A spray drone's lance, a 28 mm tube, tilts about a pivot and is locked 240 mm ahead of it by a hand knob; this part, one per aircraft and 40 a year, hangs under the tube and joins it to that lock. On the right stands a fixed slotted plate, 6 mm thick and 16 mm wide, with its near face 22 mm from the lance's axis and its slot's centre 24 mm below it; the knob's M5 x 16 stud passes through 1.5 mm of washers and the plate. Over the tube lies a loose clamp half, 44 mm wide and 8 mm long, with M3 threads 18 mm to each side, whose M3 x 25 screws can only be driven from below; the lock must hold 33 N up or down in spray.

The knob must squeeze the plate against something flat, so the saddle is 44 mm wide and its right face lies on the plate. It reaches 35 mm below the lance's axis, 11 mm past the knob, and its cheeks are 20 mm long there, which backs the plate's full 16 mm width.

After washers and plate, 8.5 mm of stud remains. The right cheek is 11 mm thick and tapped M5 through, so the stud never bottoms and the pull goes into the clamp.

The front 8 mm is cut back to 16 mm below the axis. There the M3 screws pass up through 3.4 mm holes to the loose half, with their heads open to a driver from below. The 25 mm screws then reach 9 mm above the axis.

I mill it from 6061 bar, 28 mm long, and anodise it. A slot 22 mm wide between the cheeks takes out about 19 g. The left cheek stays plain.

The model, in build123d:

```python
"""Clamp saddle, about the tube's axis: x to the right, y down, z forward from the middle of its length. Its right cheek is tapped M5 for the knob."""

from build123d import *

CLEAR = {2.2: 2.4, 3: 3.4, 3.5: 3.9, 4: 4.5}  # clearance holes
LEAD_IN = 0.5
CLAMP_GAP = 1
LANCE_RISE = 24
LANCE_D = 28
SADDLE_W, SADDLE_L, SADDLE_H, SADDLE_EYE, SADDLE_SCREW, SADDLE_EAR = 44, 28, 35, -4, 18, 16
SADDLE_GAP = (22, 17, 8)  # between its cheeks: width, depth and corner radius
LANCE_CAP = (LANCE_D, SADDLE_W, 8, 3)
SADDLE_STEP = SADDLE_L / 2 - LANCE_CAP[2]
SADDLE_CAP = SADDLE_STEP + LANCE_CAP[2] / 2
SADDLE_SCREWS = [(i * SADDLE_SCREW, SADDLE_EAR, SADDLE_CAP) for i in (1, -1)]


def aim(point, z_dir, x_dir=None):
    return Plane(Vector(point), x_dir=x_dir, z_dir=z_dir).location


def rod(start, direction, length, d):
    return Solid.make_cylinder(d / 2, length, Plane(Vector(start), z_dir=direction))


def seat_profile(bore, width, height):
    """Half of a split clamp, across its tube: it lies on +y, half the gap from the tube's axis."""
    with BuildSketch() as profile:
        with Locations((0, CLAMP_GAP / 2)):
            Rectangle(width, height - CLAMP_GAP / 2, align=(Align.CENTER, Align.MIN))
        Circle(bore / 2, mode=Mode.SUBTRACT)
        chamfer(profile.vertices().group_by(Axis.Y)[0], LEAD_IN)
    return profile.sketch


def saddle():
    """The cap's screws go up through a step at its front, where a driver reaches them from below."""
    with BuildPart() as piece:
        with BuildSketch():
            add(seat_profile(LANCE_D, SADDLE_W, SADDLE_H))
            with Locations((0, SADDLE_H)):
                RectangleRounded(SADDLE_GAP[0], 2 * SADDLE_GAP[1], SADDLE_GAP[2], mode=Mode.SUBTRACT)
        extrude(amount=SADDLE_L / 2, both=True)
        with Locations((0, SADDLE_EAR, SADDLE_STEP)):
            Box(SADDLE_W, SADDLE_H, SADDLE_L, align=(Align.CENTER, Align.MIN, Align.MIN), mode=Mode.SUBTRACT)
        with Locations(*[aim(at, (0, 1, 0)) for at in SADDLE_SCREWS]):
            Hole(CLEAR[3] / 2)
    return piece.part


with BuildPart() as piece:
    add(saddle())
    add(rod((0, LANCE_RISE, SADDLE_EYE), (1, 0, 0), SADDLE_W, 5), mode=Mode.SUBTRACT)

result = piece.part
```
